- Front frame and right-hand guide of a server drive tray. It carries the latch and passes its force to the drive.
- Datum (mm): x forward from the drive's connector end, y right from the middle, z up from the underside.
- Lever: 3 mm pin at (158, 46.8), hub z 6.4 to 23.1, opens 50 degrees, its claw swinging back to x = 148. Pin load 240 N.
- Button: 2.5 mm pin at (155.2, -31), rocks 12 degrees. Its spring, 4.5 across, seats at x = 153, y = -43.5, z = 15.65.
- Bay: 108.5 wide, 26.9 high, guide ledges at z = 8.6.
- Sheet liner against y = ±51.25: tabs at x = 20.5, 79.5, 138.5, z = 17.4; side springs at x = 49.3, 118, z = 18.
- Drive screws: x = 28.5, 70.1, 130.1, z = 19.75. A steel pan with a 2.5-inch drive can take the 3.5-inch drive's place; M3 countersunk screws hold it at x = 28.5 and 130.1.
- A vent wall clips on behind x = 151, with five fingers over the top at 18.4 pitch.
- Left guide: separate, at y = -51.25.
- Cooling air passes through. UL 94 V-0.
- 100,000 a year.

The 240 N at the lever's pin has to reach the drive's screws. I mould the front and the right rail as one piece in PC-ABS V0, so that force crosses no joint, and brace the corner with a gusset 16 mm long.

A roof of 1.6 mm alone would seat the pin poorly. Pads under the roof and on the sill deepen the seats: the upper one is 3.4 mm, and half the load on 3 × 3.4 mm is 12 MPa.

The back wall is open for air but for three posts. It also carries a spigot for the button's spring, a rib that stops the shut lever, and a tenon for the left rail. A slanted side wall stops the lever at 50 degrees.

The roof has beds 0.55 deep for the fingers, and the sill a groove for the vent wall's foot. Bows on the rail stand 0.5 mm proud and are pressed 0.2 by the ledges. The mould needs a front and a side slide, and the deep faces have 0.75 degree draft.

The model, in CadQuery:

```python
"""Bezel. Bezel and far rail are one moulding, so that the lever's force crosses no joint."""

from math import cos, radians, sin, sqrt, tan
import cadquery as cq

HEIGHT = 26.7
DRAFT = 0.75
PLAY = 0.2
DRIVE_L, BASE_Z = 147, 26.1
ROOM_W = 101.6 + 0.6
SIDE_HOLES, HOLE_Z = (28.5, 70.1, 130.1), BASE_Z - 6.35
CLEAR_D, SEAT_D = 3.8, 6.6  # with the pan left out, these take a 3.5-inch drive's 6-32 UNC tray screws with undercut heads of 6
SHIELD_T = 0.15
RAIL_Y, RAIL_T = ROOM_W / 2 + SHIELD_T, 2.7
SIDE_Y = RAIL_Y + RAIL_T
RAIL_X, RAIL_Z, RAIL_TOP = 2.5, 8.9, 26.5
TIP_L, TIP_RISE, TIP_DROP = 16, 2.4, 0.5
BOWS_X, BOW_R, BOW_T, BOW_PROUD, BOW_ARC = (32, 131.5), 27, 0.9, 0.5, 46
FAR_BOWS_X, GUSSET_L = (BOWS_X[0], 100), 16  # the far rail is solid behind the lever, and braced down to the sill
NOTCH_L, NOTCH_H, NOTCH_ANGLE = 26, 1.5, 30
TABS_X, TAB_Z, TAB_WINDOW = (20.5, 79.5, 138.5), 17.4, (7.5, 3.5)
LEDGE_T, OVERBEND = 1.9, 13  # the ledge falls away by the tab's springback
TONGUES_X, TONGUE_Z, TONGUE_WINDOW = (49.3, 118), 18, (12, 4.8)
SLIT = 1
TENON_Z, TENON_H, TENON_L = 17.4, 5.2, 1.5  # the bezel's tenon in the near rail
BEZEL_X, BACK_T, BLEND_R = 151, 2, 1  # the blend between back wall and rail
BACK_X = BEZEL_X + BACK_T
ROOF_X, ROOF_T, SILL_X, SILL_TOP, CORNER_R = 164.5, 1.6, 162.5, 2.8, 5
RECESS_L, RECESS_W, RECESS_DEPTH = 10.3, 5.5, 0.55
AIR_Y, POSTS = (-41, 42.6), [(-26, 5), (5, 1.5), (35, 2.5)]  # the back wall's opening, and its posts: middle, width
STOP_Y, STOP_T, OVERTRAVEL = -24.2, 1.2, 0.6
PADS_Z = (6.35, 23.2)  # top of the pads on the sill and underside of those under the roof, which seat the pins
SHIELD_R = 4 * SHIELD_T
FOLD = SHIELD_R + SHIELD_T
LIPS_W = 88
FINGERS_Y = [18.4 * i for i in range(-2, 3)]
TONGUE_ROOT = -9.6
TAB_ROOT = -1.8
WALL_X = BEZEL_X - 0.05 - SHIELD_T
FOOT_L, FOOT_GROOVE = 8.5, (1.2, 0.9)
PIVOT = (158, 46.8)
LEVER_Z = 6.3
LEVER_TOP = 25
MID_Z = (LEVER_Z + LEVER_TOP) / 2
LEVER_BACK = 0.8
HUB_R = 4.5
HEEL_ANGLE = 76
OPEN = 50
CLAW_Z = (9.7, 19.2)
CLAW_WAY_X, CLAW_WAY_Y, CLAW_WAY_Z = DRIVE_L + 1, 44.5, (CLAW_Z[0] - 0.3, CLAW_Z[1] + 0.3)  # the opening that it swings back into
ROCKER = (155.2, -31)
EYE_R = 2.7
LEVER_PIN, BUTTON_PIN = (3, 24.7), (2.5, 23.5)
PIN_SINK = 2
PIN_HEAD = (0.8, 0.9)
PIN_PLAY = 0.05
COIL_Y = -12.5
SPIGOT = (3.2, 1.5)
SLOPE = tan(radians(DRAFT))


def polar(r, angle, middle=(0, 0)):
    return middle[0] + r * cos(radians(angle)), middle[1] + r * sin(radians(angle))


def slab(x, z0, z1, way):
    """All that lies between two heights at x, drafted so that it narrows toward way (+1 or -1) along x."""
    lean = 30 * SLOPE * way
    return (
        cq.Workplane("XZ", origin=(0, 100, 0))
        .polyline([(x - 30, z0 - lean), (x + 30, z0 + lean), (x + 30, z1 - lean), (x - 30, z1 + lean)])
        .close()
        .extrude(200)
    )


def tab_windows():
    """The windows in a rail. Each tab is folded round the nose of a ledge, which lets it be bent past square."""
    nose, end = TAB_ROOT + FOLD + 0.05, TAB_WINDOW[0] / 2
    crest = LEDGE_T - SHIELD_R + SHIELD_R / tan(radians(45 - OVERBEND / 2))
    window = (
        cq.Workplane("XY", origin=(0, 0, TAB_Z - TAB_WINDOW[1] / 2))
        .polyline([(-end, 0), (-end, -RAIL_T), (end, -RAIL_T), (end, (end - nose) * tan(radians(OVERBEND)) - crest), (nose, -crest), (nose, 0)])
        .close()
        .extrude(TAB_WINDOW[1])
        .edges("|Z")
        .edges(cq.selectors.NearestToPointSelector((nose, -crest, TAB_Z)))
        .fillet(SHIELD_R)
    )
    return cq.Workplane("XY").pushPoints([(x, 0) for x in TABS_X]).eachpoint(lambda place: window.val().moved(place))


def rail(bows_x, root_depth):
    """What both rails share. The inner face is y = 0, the outer face looks toward -y."""
    bow_z = RAIL_Z - BOW_PROUD + BOW_R
    part = (
        cq.Workplane("XZ")
        .polyline([(RAIL_X, RAIL_Z + TIP_RISE), (RAIL_X + TIP_L, RAIL_Z), (BEZEL_X, RAIL_Z), (BEZEL_X, RAIL_TOP),
                   (RAIL_X + TIP_L, RAIL_TOP), (RAIL_X, RAIL_TOP - TIP_DROP)])
        .close()
        .extrude(RAIL_T)
        .edges("|Y")
        .edges("<X")
        .fillet(1.2)
    )

    notch_top = NOTCH_L / 2 - NOTCH_H / tan(radians(NOTCH_ANGLE))
    notch = (
        cq.Workplane("XZ", origin=(0, 0, RAIL_Z))
        .polyline([(-NOTCH_L / 2, 0), (NOTCH_L / 2, 0), (notch_top, NOTCH_H), (-notch_top, NOTCH_H)])
        .close()
        .extrude(RAIL_T)
    )
    chord_y = bow_z - RAIL_Z - NOTCH_H - 1
    chord = sqrt(BOW_R**2 - chord_y**2)
    bow = (
        cq.Workplane("XZ", origin=(0, 0, bow_z))
        .moveTo(-chord, -chord_y)
        .threePointArc((0, -BOW_R), (chord, -chord_y))
        .close()
        .extrude(RAIL_T)
    )
    for x in bows_x:
        part = part.cut(notch.translate((x, 0, 0))).union(bow.translate((x, 0, 0)))
    part = part.faces("<Y").edges().filter(lambda e: e.Center().z > RAIL_TOP - 1).fillet(0.5)

    # room for the tongues' roots
    roots = (
        cq.Workplane("XZ")
        .pushPoints([(x + TONGUE_ROOT / 2, TONGUE_Z) for x in TONGUES_X])
        .rect(-TONGUE_ROOT, TONGUE_WINDOW[1])
        .extrude(root_depth)
    )
    tongue_windows = (
        cq.Workplane("XZ")
        .pushPoints([(x, TONGUE_Z) for x in TONGUES_X])
        .rect(*TONGUE_WINDOW)
        .extrude(RAIL_T)
    )
    part = part.cut(roots).cut(tongue_windows)

    slit_r = BOW_R - BOW_T - SLIT / 2
    r0, r1 = slit_r - SLIT / 2, slit_r + SLIT / 2
    a0, a1 = -90 - BOW_ARC / 2, -90 + BOW_ARC / 2
    bow_slit = (
        cq.Workplane("XZ", origin=(0, 0, bow_z))
        .moveTo(*polar(r0, a0))
        .threePointArc(polar(r0, -90), polar(r0, a1))
        .threePointArc(polar(SLIT / 2, a1 + 90, polar(slit_r, a1)), polar(r1, a1))
        .threePointArc(polar(r1, -90), polar(r1, a0))
        .threePointArc(polar(SLIT / 2, a0 - 90, polar(slit_r, a0)), polar(r0, a0))
        .close()
        .extrude(RAIL_T)
    )
    for x in bows_x:
        part = part.cut(bow_slit.translate((x, 0, 0)))

    return (
        part.cut(tab_windows())
        .copyWorkplane(cq.Workplane("XZ", origin=(0, -RAIL_T, 0)))
        .pushPoints([(x, HOLE_Z) for x in SIDE_HOLES])
        .cskHole(CLEAR_D, SEAT_D, 90)
    )


def bezel_room():
    """The room between the bezel's roof and sill, which widens toward the front, less the pads round the two pins."""
    room = slab(BEZEL_X, SILL_TOP, HEIGHT - ROOF_T, -1)
    for (x, y), r in ((PIVOT, HUB_R - PLAY), (ROCKER, EYE_R + 0.1)):
        web = (
            cq.Workplane("XY")
            .polyline([(x, y - r), (x, y + r), (BEZEL_X, y + r + PLAY), (BEZEL_X, y - r - PLAY)])
            .close()
            .extrude(HEIGHT)
        )
        room = room.cut(cq.Workplane("XY").moveTo(x, y).circle(r).extrude(HEIGHT).union(web))
    return room.union(slab(BEZEL_X, *PADS_Z, -1))


def drive_side():
    """The room behind the bezel and inside its rail, drafted toward the sill."""
    spread = HEIGHT * SLOPE
    side = 2 * (BEZEL_X + spread)
    plan = cq.Sketch().rect(side, side).vertices().fillet(BLEND_R + spread)
    return cq.Workplane("XY", origin=(0, RAIL_Y - BEZEL_X, 0)).placeSketch(plan).extrude(HEIGHT, taper=DRAFT)


def claw_way():
    """The open lever's claw lies back in this opening, short of a 3.5-inch drive."""
    back, out = CLAW_WAY_X, SIDE_Y + 1
    plan = cq.Workplane("XY", origin=(back, CLAW_WAY_Y, 0)).box(PIVOT[0] - back, out - CLAW_WAY_Y, HEIGHT, centered=False)
    return slab(WALL_X, *CLAW_WAY_Z, -1).intersect(plan)


def plate(front, z, top):
    return (
        cq.Workplane("XY", origin=(BEZEL_X, 0, z))
        .box(front - BEZEL_X, 2 * SIDE_Y, top - z, centered=(False, True, False))
        .edges("|Z")
        .edges(">X")
        .fillet(CORNER_R)
    )


stop = HEEL_ANGLE + OPEN
inside = HEIGHT - ROOF_T - SILL_TOP
bezel = (
    plate(ROOF_X, MID_Z, HEIGHT)
    .union(plate(SILL_X, SHIELD_T, MID_Z))
    .edges("<Z")
    .fillet(SHIELD_R)
    .edges(">Z")
    .filter(lambda e: e.Center().x > BEZEL_X + 1)
    .fillet(0.5)
    .cut(bezel_room())
)

# back wall, open to the air but for three posts; tenon, shut lever's stop and spring's spigot
for y0, y1 in ((-RAIL_Y, AIR_Y[0]), *[(y - w / 2, y + w / 2) for y, w in POSTS], (AIR_Y[1], RAIL_Y)):
    bezel = bezel.union(
        cq.Workplane("XY", origin=(BEZEL_X, y0, SILL_TOP - 0.1)).box(BACK_T, y1 - y0, inside + 0.2, centered=False)
    )
bezel = bezel.union(
    cq.Workplane("XY", origin=(BEZEL_X, -RAIL_Y, TENON_Z)).box(BACK_T, 2 * TENON_L, TENON_H, centered=(False, True, True))
)
bezel = bezel.union(
    cq.Workplane("YZ", origin=(BACK_X, STOP_Y, SILL_TOP + inside / 2))
    .rect(STOP_T, inside + 0.6)
    .extrude(PIVOT[0] + LEVER_BACK - OVERTRAVEL - BACK_X, taper=DRAFT)
)
bezel = bezel.union(
    cq.Workplane("YZ", origin=(BACK_X, ROCKER[1] + COIL_Y, MID_Z)).circle(SPIGOT[0] / 2).extrude(SPIGOT[1], taper=5)
)

# far side wall: the open lever's heels stop on its slanted front
inner, outer = (polar(r, stop, PIVOT) for r in (HUB_R + 1, (SIDE_Y - PIVOT[1]) / sin(radians(stop))))
bezel = bezel.union(
    cq.Workplane("XY", origin=(0, 0, SILL_TOP - 0.1))
    .polyline([inner, outer, (BEZEL_X, SIDE_Y), (BEZEL_X, inner[1] - 3)])
    .close()
    .extrude(inside + 0.2)
)
bezel = bezel.union(rail(FAR_BOWS_X, RAIL_T).mirror("XZ").translate((0, RAIL_Y, 0)))
bezel = bezel.union(
    cq.Workplane("XZ", origin=(0, SIDE_Y, 0))
    .polyline([(BEZEL_X - GUSSET_L, RAIL_Z), (BEZEL_X + 1, 1), (BEZEL_X + 1, RAIL_Z)])
    .close()
    .extrude(RAIL_T)
)
bezel = bezel.union(
    cq.Workplane("XY", origin=(BEZEL_X, RAIL_Y, SILL_TOP))
    .box(2 * BLEND_R, 2 * BLEND_R, RAIL_TOP - SILL_TOP, centered=(True, True, False))
)
bezel = bezel.cut(drive_side()).cut(claw_way())

# beds that the fingers flatten into, and the groove for the vent wall's foot
bezel = bezel.cut(
    cq.Workplane("XY", origin=(BEZEL_X, 0, HEIGHT - RECESS_DEPTH))
    .pushPoints([(0, y) for y in FINGERS_Y])
    .box(RECESS_L, RECESS_W, RECESS_DEPTH, centered=(False, True, False))
)
bezel = bezel.cut(
    cq.Workplane("XY", origin=(WALL_X + FOLD + FOOT_L + FOOT_GROOVE[0] / 2, 0, SHIELD_T))
    .box(FOOT_GROOVE[0], LIPS_W + 2 * PLAY, FOOT_GROOVE[1], centered=(True, True, False))
)
for at, (d, length) in ((PIVOT, LEVER_PIN), (ROCKER, BUTTON_PIN)):
    bore = cq.Workplane("XY").moveTo(*at).circle((d + PIN_PLAY) / 2).extrude(PIN_SINK + length + PLAY)
    sink = cq.Workplane("XY").moveTo(*at).circle(d / 2 + PIN_HEAD[0] + 0.1).extrude(PIN_SINK)
    bezel = bezel.cut(bore).cut(sink)

result = bezel
```
